- Keeps fingers that come through a fan guard's side slots away from the blades. People walk past while the fan turns at about 1670 rpm.
- Fan: 860 mm across the blade tips. All radii are from its axis.
- Fixed ring round the tips: 884 mm outside, 880 mm inside. It ends 56.5 mm in front of the inner face of the guard's back.
- Guard: two halves, left and right, each drawn off sideways; each half has one screen. The side wall's inner face is 448.5 mm from the axis and has slots 11 mm wide over nearly its full height. ISO 13857 asks for 100 mm between such slots and the blades.
- The fan draws part of its air through these slots, so no more of them should be covered than safety needs.
- Quantity: 120 a year.

At the height of the axis the slots are only 448.5 − 430 = 18.5 mm from the blades, where 100 mm is required. The screen carries the fixed ring's wall on to the guard's back and closes that path.

It is a strip of 1.9 mm DC01 sheet, laser-cut and rolled to the ring's own 884 mm. That leaves 10 mm to the blade tips and 6.5 mm to the guard's side. It is welded into its half of the guard, so nobody can refit the guard without it.

The arc reaches 42° above and below the axis. At its ends, 296 mm up or down, the slots are √(448.5² + 296²) − 430 = 107 mm from the blades. Beyond that they are safe by distance and stay open for air.

The strip is 54.5 mm long. The 2 mm left to the ring lets the guard half slide off sideways.

The part in OpenSCAD (millimetres):

```openscad
// Fan screen. Carries the ring on to the guard's back, between the blades and the side slots; it comes off with its half of the guard.

$fn = 400;

T15 = 1.52;
T19 = 1.9;
eps = 0.01;

GUARD_X = 306;
FAN_D = 860;
FAN_X = 214;
FAN_RING_D = FAN_D + 24;
FAN_RING_L = 68;
FAN_SCREEN_ARC = 42;  // degrees to each side; beyond it the guard's side slots are over 100 from the blades, as ISO 13857 asks

start = FAN_X + FAN_RING_L / 2 + 2;
end = GUARD_X - T15;

function polar(radius, angle) = radius * [cos(angle), sin(angle)];

module sector() {
    polygon([[0, 0], for (s = [-1, 1]) polar(FAN_D, 180 + s * FAN_SCREEN_ARC)]);
}

module screen() {
    translate([start, 0, 0])
        rotate([90, 0, 90])
            linear_extrude(end - start)
                intersection() {
                    difference() {
                        circle(d = FAN_RING_D);
                        circle(d = FAN_RING_D - 2 * T19);
                    }
                    sector();
                }
}

screen();
```
